A motor inside a prosthetic finger turns this part at up to 360 rpm, and it drives the finger round a fixed bronze wheel and must not be driven back by it. The wheel has 25 teeth of module 0.6, 20° pressure angle and 4.95° right-hand helix, with its axis 11 mm away; along the part's own axis, from the point nearest the wheel's centre, 3 mm plain bores support it from −7.8 to −4.4 and from 5.1 to 6.8, a 3 × 6 × 2.8 mm thrust bearing fills 2.3 to 5.1, and the motor's socket, 3 mm with a flat 1.1 mm off centre, runs from 7.0 to 10.8. It sees 0.13 N m and 254 N of thrust in grease, inside an 8.6 mm bore, and 800 are needed a year.

The part must slide under load for years and locate itself between two bearings, so thread and shaft are one piece of 16MnCr5. It is turned, has its flat milled, is case-hardened to 58 HRC and then ground on its journals, its two thrust faces and the flanks of its thread. A grinding wheel can't reach into a sharp corner: its edge, rounded by 0.1 mm or so, would leave a fillet there that a bearing could ride up on. So a relief 0.3 mm wide and 0.1 mm deep is turned into each journal where it meets its thrust face, which leaves the shaft 2.77 mm thick.

One start with 1.89 mm lead matches the wheel. On a pitch diameter of 6.9 mm that is a lead angle of 4.95°, shallow enough to lock while friction stays above about 0.08. Greased steel on bronze has 0.1 or more at rest, so a still finger holds, but once it slides this can fall to about 0.05. The 254 N would then turn the part with 0.03 N m, less what its bearings and the motor's gears hold back. So the lock is not yet sure: load a greased finger with 1.9 N m about the wheel's axis, which puts the full 254 N on the part at the wheel's 7.53 mm pitch radius, shake it with the current off, and order the 800 only if it doesn't creep. The thread is 8.1 mm outside, clear of the 8.6 mm bore, and 5.4 mm at its root. Its 6 mm length holds about three turns.

The thread's front end, at 2.3, is the shoulder for the thrust bearing. At the rear a 5.2 mm boss faces the tail bearing with 0.05 mm of play and takes thrust the other way. The journals are 2.97 mm. The drive end is flatted 1.07 mm off centre and slips into the socket, so the motor gives torque and nothing else.

The part in build123d (millimetres):

```python
"""Worm. One piece with its shaft. It runs in the tail bush and the thrust plate, so the gearhead gives it nothing but torque."""

import math
from build123d import *

MODULE, TEETH, PRESSURE, HELIX = 0.6, 25, 20, 4.95
WHEEL_R = MODULE * TEETH / 2 / math.cos(math.radians(HELIX))
LEAD = 2 * math.pi * WHEEL_R / TEETH
WORM_D, WORM_FROM, WORM_TO, WORM_ROOT, WORM_GAP = 8.1, -3.7, 2.3, 5.4, 0.42  # WORM_GAP: the groove's width at its root
WORM_BOSS_D, JOURNAL_D, JOURNAL_PLAY, END_PLAY, DRIVE_FLAT, FLAT_FROM, DRIVE_L = 5.2, 3, 0.03, 0.05, 1.1, 6.7, 3.2
BUSH_FACE = -4.4
BUSH_SLOT_DEEP = 0.7
MOTOR_X = 6.8
TAIL_X = -7.8
RELIEF_W, RELIEF_DEEP = 0.3, 0.1  # in each journal at its thrust face, where the grinding wheel runs out
CUT = Mode.SUBTRACT


def tan(degrees):
    return math.tan(math.radians(degrees))


def slab(x0, x1, y0, y1, z0, z1, mode=Mode.ADD, at=Location()):
    with Locations(at * Pos((x0 + x1) / 2, (y0 + y1) / 2, (z0 + z1) / 2)):
        Box(abs(x1 - x0), abs(y1 - y0), abs(z1 - z0), mode=mode)


def turned(profile):
    """A piece turned about Z from its (radius, z) outline."""
    with BuildPart() as piece:
        with BuildSketch(Plane.XZ):
            Polygon(*profile, align=None)
        revolve(axis=Axis.Z)
    return piece.part


JOURNAL_R, WORM_TAIL, WORM_SHOULDER, WORM_END = (JOURNAL_D - JOURNAL_PLAY) / 2, TAIL_X + BUSH_SLOT_DEEP + 0.1, BUSH_FACE + END_PLAY, MOTOR_X + DRIVE_L
WORM_OUTLINE = [(JOURNAL_R - 0.3, WORM_TAIL), (JOURNAL_R, WORM_TAIL + 0.3), (JOURNAL_R, WORM_SHOULDER - RELIEF_W),
                (JOURNAL_R - RELIEF_DEEP, WORM_SHOULDER - RELIEF_W), (JOURNAL_R - RELIEF_DEEP, WORM_SHOULDER), (WORM_BOSS_D / 2, WORM_SHOULDER), (WORM_BOSS_D / 2, WORM_FROM),
                (WORM_D / 2 - 0.5, WORM_FROM), (WORM_D / 2, WORM_FROM + 0.5), (WORM_D / 2, WORM_TO),
                (JOURNAL_R - RELIEF_DEEP, WORM_TO), (JOURNAL_R - RELIEF_DEEP, WORM_TO + RELIEF_W), (JOURNAL_R, WORM_TO + RELIEF_W), (JOURNAL_R, WORM_END - 0.3), (JOURNAL_R - 0.3, WORM_END)]

root, out = WORM_ROOT / 2, WORM_D / 2 + 0.1
mouth = WORM_GAP / 2 + (out - root) * tan(PRESSURE)
with BuildPart() as groove:
    with BuildLine():
        Helix(LEAD, LEAD, root)
    with BuildSketch(Plane.XZ):
        Polygon((root, -WORM_GAP / 2), (out, -mouth), (out, mouth), (root, WORM_GAP / 2), align=None)
    sweep(is_frenet=True)
with BuildPart() as worm:
    add(turned([(0, WORM_TAIL), *WORM_OUTLINE, (0, WORM_END)]), rotation=(0, 0, 45))
    for k in range(-3, 2):
        add(Pos(0, 0, k * LEAD) * groove.part, mode=CUT)
    slab(DRIVE_FLAT - JOURNAL_PLAY, JOURNAL_D, -JOURNAL_D, JOURNAL_D, FLAT_FROM, WORM_END, CUT)

result = worm.part
```
